Unfiltered air must not slip round the filters of a robot vacuum. They sit in a plastic pocket that measures 82.8 x 40.8 mm at its mouth and narrows by about 0.25 mm a side toward its floor, 25.7 mm down. One long wall is broken by the outlet to the fan, 32.4 mm wide and open from the mouth to 11.9 mm down; the filter cover lies over this too.

One ring is wanted for two places. Near the floor it surrounds a 3 mm thick prefilter pad, 78.3 x 36.3 mm, and is fixed to the underside of the pleated filter above. At the mouth it surrounds a lip of the same outline, 3 mm high, under the filter cover. There it should also hold the cover in by friction, for a user who lifts it out by hand every few weeks.

The pressure across it is at most 2,000 Pa. Fine dust, room temperature. We use 100,000 a year.

Sealing against the pocket's side walls, not its floor, lets one ring work at both depths. It must therefore be larger than the pocket and soft. Self-adhesive foam sheet, 3 mm thick to match pad and lip, does this, and a steel-rule die cuts the ring in one stroke.

The ring is 84.3 x 42.3 mm outside and 3 mm wide all round, so its inside fits the pad and the lip. At the mouth each side is squeezed by 0.75 mm, a quarter of its width, except across the outlet. Near the floor the taper makes that about 1 mm, a third, and closes the gap all round. The squeeze at the mouth gives the friction that holds the cover.

At the mouth the ring does not yet seal: across the outlet, 32.4 mm of one long side have no wall to press on, and unfiltered air can be drawn in under the cover. The designer of the pocket's moulding is therefore asked for a roof over the whole length of the outlet, flush with the mouth and 3 mm thick, as deep as the ring; a slide from the outlet's open end can form it. The ring then meets a wall all round, and 8.9 mm of the outlet's height stay open for the air. The pocket still lacks this roof, and must get it before the ring is made.

The outer corners are rounded, so that they follow the pocket's corners without folding.

CAD program (build123d, mm):

```python
"""Filter seal."""

import math
from functools import cache
from build123d import *

POCKET = (-14, 72, -100, -56)
POCKET_T = 1.6
PREFILTER_T = 3
SEAL_W = 3
SEAL_SQUEEZE = 0.75
SEAL_INSET = POCKET_T - SEAL_SQUEEZE + SEAL_W


def outline(corners, z, inset=0.0):
    """A closed outline through corners (x, y) or (x, y, radius), anticlockwise, drawn in by inset."""
    turns = []
    for before, here, after in zip([corners[-1], *corners[:-1]], corners, [*corners[1:], corners[0]]):
        p = Vector(here[0], here[1], z)
        a, b = (p - Vector(before[0], before[1], z)).normalized(), (Vector(after[0], after[1], z) - p).normalized()
        half = math.atan2(a.cross(b).Z, a.dot(b)) / 2
        inward = (Vector(-a.Y, a.X) + Vector(-b.Y, b.X)).normalized()
        p += inward * (inset / math.cos(half))
        r = max(here[2] - math.copysign(1, half) * inset, 0.2) if len(here) > 2 and here[2] else 0
        run = r * abs(math.tan(half))
        turns.append((p - a * run, p + inward * math.copysign(r / math.cos(half) - r, half), p + b * run, r))
    edges = []
    for (start, middle, end, r), following in zip(turns, [*turns[1:], turns[0]]):
        if r:
            edges.append(Edge.make_three_point_arc(start, middle, end))
        edges.append(Edge.make_line(end, following[0]))
    return Wire(edges)


def rectangle(x0, x1, y0, y1, r=0):
    (x0, x1), (y0, y1) = sorted((x0, x1)), sorted((y0, y1))
    return [(x0, y0, r), (x1, y0, r), (x1, y1, r), (x0, y1, r)]


def filter_plan(inset=POCKET_T + 0.3):
    return Face(outline(rectangle(*POCKET, 3), 0, inset))


@cache
def make_filter_seal():
    """Wider than the pocket: one keeps the air from passing the filter by, one seals and holds the cover."""
    with BuildPart() as seal:
        extrude(filter_plan(SEAL_INSET - SEAL_W) - filter_plan(SEAL_INSET), PREFILTER_T)
    return seal.part


result = make_filter_seal()
```
